Two robot eyes share one cradle that nods 17.5° up and down. You are designing the axle it nods on. Measure from the point midway between the eyes, in mm.

The cradle's lug is 12.8 wide, centred, with a reamed 2.97 bore. On each side a brass bush with a 3.05 bore reaches from 6.7 to 12 out, held in a fixed upright whose outer face is also 12 out. The eyeballs begin 15.5 out, and nothing may touch them.

The cradle must turn in the brass, not in its own plastic, and the axle mustn't wander sideways. A fitter has to be able to take it out again. A thumb's push of 50 N on one eye puts 120 N across the nearer bush. Dry indoor use, no regular oiling, 20 pieces a year.

The bores call for a 3 mm rod: 0.03 mm tight in the lug, so that it turns with the cradle, and 0.05 mm free in the bushes. Ground stainless 303 comes at that size with a bearing finish and doesn't rust without oil. Only the ends need turning.

The worst bending is at the lug's edge, 2.95 mm from the middle of the loaded bush: 120 × 2.95 / 2.65 = 134 MPa, against about 240 MPa at yield.

A groove near each end, 2.3 mm in diameter and 0.65 mm wide, takes a snap-on clip. The grooves start 12.3 mm out, which leaves 0.3 mm beside each upright. To take the axle out, the fitter first removes both eyes, which block its way at either end. The clips then pull off, and the axle can be pressed out.

The length is 27.5 mm. That leaves 0.8 mm of metal beyond each groove and 1.75 mm to the eyeballs. Both ends are chamfered 0.3 mm to start in the bores.

CAD program (build123d, mm):

```python
"""Tilt axle, drawn on end: z runs from eye to eye, and z = 0 is midway between them."""

from build123d import *

PLAY = 0.3  # between each upright and the groove beside it
TURNED_BEVEL = 0.3
UPRIGHT_X = 7.5
UPRIGHT_T = 4.5
AXLE_D, AXLE_L = 3, 27.5
CLIP_GROOVE_D = 2.3
CLIP_D = 6
CLIP_GROOVE_W = 0.65
CLIP_X = UPRIGHT_X + UPRIGHT_T + PLAY
SIDES = (-1, 1)
UP = (Align.CENTER, Align.CENTER, Align.MIN)


def facing(point, normal):
    """A place whose z axis points out of a face."""
    return Plane(origin=point, z_dir=normal).location


def make_ring(bore, outside, height, align=UP):
    with BuildPart() as ring:
        Cylinder(outside / 2, height, align=align)
        Hole(bore / 2)
    return ring.part


groove = make_ring(CLIP_GROOVE_D, CLIP_D, CLIP_GROOVE_W)
with BuildPart() as axle:
    Cylinder(AXLE_D / 2, AXLE_L)
    chamfer(axle.edges().filter_by(GeomType.CIRCLE), TURNED_BEVEL)
    with Locations(*[facing((0, 0, side * CLIP_X), (0, 0, side)) for side in SIDES]):
        add(groove, mode=Mode.SUBTRACT)

result = axle.part
```
